Fifty times a year we close the tail of an indoor toy robot with this part, which also carries the power switch; x runs across and z up from the axle line, and depth runs inward from the tail's end. The opening lies 1.6 mm inside a 120×75 mm ellipse, cut by two R12.6 grooves centred at (±29.3, 34) with R11.3 blends, and joined by a 101 mm wide tub with its floor at z −53.8 and R11.3 corners; M3 threaded bosses stand 3.8 mm deep at (0, 31), (±53.5, 0) and (±35, −48.8). A snap-in rocker at the centre (19.3×13 mm cut-out, 21×15 frame, 5.1 high) must not stand out and takes a 50 N push, a socket on a 17 mm wide board tongue fills z −41.8 to −31.4 and needs its plug's access, and a drawer ending 2 mm deep must stay in.

A flat sheet can't sink the switch, and 50 a year won't carry a mould, so the cover is sintered in PA12. It is 1.6 mm thick and lies flush inside the opening with 0.4 mm of play. Its inner face then stops the drawer after another 0.4 mm.

The rocker sits in a well of 30 x 22 mm, 5.2 mm deep, which keeps its 5.1 mm height just below the surface. The well's long walls run on across the cover as ribs, 5.2 mm high at the well and falling toward the sides, to carry the 50 N push. That push is still to be tested.

At the five screws the cover thickens to 3.8 mm to reach the bosses. Sinks 2.4 mm deep hide the M3 pan heads and leave 1.4 mm under them. The lower two sinks are open to the edge. A 19 x 13.6 mm window leaves room round the socket and its catch.

CAD program (CadQuery, mm):

```python
"""Rear cover. In the finished part y is the brief's z, and z is its depth."""

import cadquery as cq

HULL_W, HULL_H = 120, 75
GROOVE_X, GROOVE_Z, GROOVE_R = 29.3, 34, 12.6
TUB_W, CHIN_Z, CHIN_R = 101, -21.3, 32.5
BLEND_R = 11.3
WALL, PLAY = 1.6, 0.4  # the play outlasts the printers' 0.3
LEAD_IN = 0.4
BOSS_D = 8
M3_CLEAR = 3.6
PAD_T, SINK_D, SINK = 3.8, 6.2, 2.4  # M3 pan heads lie flush
LOW_SCREWS = [(s * 35, -48.8) for s in (-1, 1)]  # their bosses stay 1 under the controller's solder tails as the tray slides in
COVER_BOSSES = [((0, 31), 90), ((-53.5, 0), 180), ((53.5, 0), 0), *[(place, -90) for place in LOW_SCREWS]]  # x and z, the way to the wall
COVER_SCREWS = [place for place, _ in COVER_BOSSES]
SWITCH_Z = 0
SWITCH_CUT = (19.3, 13)
WELL, WELL_DEPTH = (30, 22), 5.2
MAIN_Z = -41.8
PORT_WINDOW = (19, 13.6)


def rounded_block(width, height, radius, depth, y=0):
    """A block on z = 0, centred on (0, y), with its upright edges rounded."""
    return cq.Workplane("XY").center(0, y).rect(width, height).extrude(depth).edges("|Z").fillet(radius)


def rib(y, length, flat, low, high):
    """A rib across the cover at y that falls from its flat top toward both ends."""
    return (
        cq.Workplane("XZ", origin=(0, y, 0))
        .polyline([(length / 2, 0), (length / 2, low), (flat / 2, high), (-flat / 2, high), (-length / 2, low), (-length / 2, 0)])
        .close()
        .extrude(WALL / 2, both=True)
    )


def section(inset, depth):
    """The outline of the body's straight part, inset under its surface, in x and z, as a plate."""
    outline = (
        cq.Sketch()
        .ellipse(HULL_W / 2 - inset, HULL_H / 2 - inset)
        .push([(-GROOVE_X, GROOVE_Z), (GROOVE_X, GROOVE_Z)])
        .circle(GROOVE_R + inset, mode="s")
        .reset()
    )
    hull = (
        cq.Workplane("XY")
        .placeSketch(outline)
        .extrude(depth)
        .edges("|Z")
        .filter(lambda e: e.Center().y > 1)  # the grooves' edges
        .fillet(BLEND_R - inset)
    )
    tub = rounded_block(TUB_W - 2 * inset, 2 * (CHIN_R - inset), BLEND_R - inset, depth, CHIN_Z)
    return hull.union(tub)


def wall_bosses(places, d, depth):
    """Round bosses that each run on into the wall, the way that its angle says."""
    bosses = cq.Workplane("XY")
    for (x, y), angle in places:
        boss = (
            cq.Workplane("XY")
            .transformed(rotate=(0, 0, angle), offset=(x, y, 0))
            .center(d / 2, 0)
            .slot2D(2 * d, d)
            .extrude(depth)
        )
        bosses = bosses.add(boss)
    return bosses.combine()


# Lies flush in the shell's open end, with the switch in a well, a window for the programming socket and the screws sunk; its outer face is z = 0
cover = section(WALL + PLAY, WALL).faces(">Z").edges().chamfer(LEAD_IN)
cover = cover.union(wall_bosses(COVER_BOSSES, BOSS_D + 1, PAD_T).intersect(section(WALL + PLAY, PAD_T)))

for s in (-1, 1):  # the well's long walls run on as ribs
    cover = cover.union(rib(SWITCH_Z + s * (WELL[1] + WALL) / 2, TUB_W, WELL[0] + 4 * WALL, WALL + 1, WALL + WELL_DEPTH))
cover = cover.union(rounded_block(WELL[0] + 2 * WALL, WELL[1] + 2 * WALL, 2, WELL_DEPTH + WALL, SWITCH_Z))
cover = cover.cut(rounded_block(*WELL, 2, WELL_DEPTH, SWITCH_Z))
cover = cover.cut(cq.Workplane("XY", origin=(0, SWITCH_Z, WELL_DEPTH)).rect(*SWITCH_CUT).extrude(WALL))

cover = cover.cut(rounded_block(*PORT_WINDOW, 1, WALL, MAIN_Z - 2 * PLAY + PORT_WINDOW[1] / 2))

cover = (
    cover.copyWorkplane(cq.Workplane("XY").workplane(invert=True))
    .pushPoints([(x, -y) for x, y in COVER_SCREWS])  # seen from outside, y runs down
    .cboreHole(M3_CLEAR, SINK_D, SINK)
)
# the lower sinks are open to the edge
cover = cover.cut(wall_bosses([(place, -90) for place in LOW_SCREWS], SINK_D, SINK))

result = cover
```
